Linemen clamp the screens of their power cables to an earth conductor that runs across each cable compartment of a switchgear cabinet. It bolts to two upright steel pads, 6 mm thick, each with an 11 mm hole. The holes are 763.5 mm apart at the same height. In front of the pads there is 100 mm of free depth, and the clamps need room to go right round the conductor. An earth fault can bring 14 kA through any point of it for 1 s. The compartment is damp and open to the ground below. Four are fitted per cabinet, which makes 1200 a year.

A round bar suits clamps at any point and any angle. I bend a 12 mm ETP copper rod into a wide U, whose legs pass through the pads. Copper stands the damp without a coat, so clamps always find bare metal.

The bar stands 60 mm in front of the pads, which leaves 54 mm behind it for a clamp. The bends have a 20 mm radius. Each leg is threaded M12 over 35 mm, enough for a nut on both sides of the pad, so the leg is clamped hard without straining the span.

The thread is the weak place, so it sets the rod's size. If all 14 kA leaves by one leg, at 200 A√s/mm² an M10 thread, with an effective section of 58 mm², lasts (58 x 200 / 14000)² = 0.7 s. That is 0.3 s short. The 84 mm² of an M12 thread last (84 x 200 / 14000)² = 1.4 s. M12 legs don't pass 11 mm holes, so I ask the pads' designer to open them to 13.5 mm.

The part in build123d (millimetres):

```python
"""Earth rod."""

from build123d import *

WIDTH = 1800
HX = WIDTH / 2
SHEET = 3
MID = SHEET / 2
ROD_CHAMFER = 1
PAD_ROD = 66


def bent_rod(diameter, radius, *line, edge=ROD_CHAMFER):
    with BuildPart() as piece:
        with BuildLine() as path:
            FilletPolyline(*line, radius=radius)
        with BuildSketch(Plane(Vector(line[0]), z_dir=Vector(line[1]) - Vector(line[0]))):
            Circle(diameter / 2)
        sweep(path=path.wire())
        if edge:
            chamfer([face.edge() for face in piece.faces().filter_by(GeomType.PLANE)], edge)
    return piece.part


BAY_W = HX - SHEET - MID  # between divider and side
EARTH_ROD = 12  # its M12 legs need 13.5 mm holes in the pads
EARTH_BEND = 20
EARTH_TAIL = 20
EARTH_REACH = 60
EARTH_SPAN = BAY_W - 2 * PAD_ROD

x = EARTH_SPAN / 2

result = bent_rod(EARTH_ROD, EARTH_BEND, (-x, EARTH_TAIL, 0), (-x, -EARTH_REACH, 0), (x, -EARTH_REACH, 0), (x, EARTH_TAIL, 0))
```
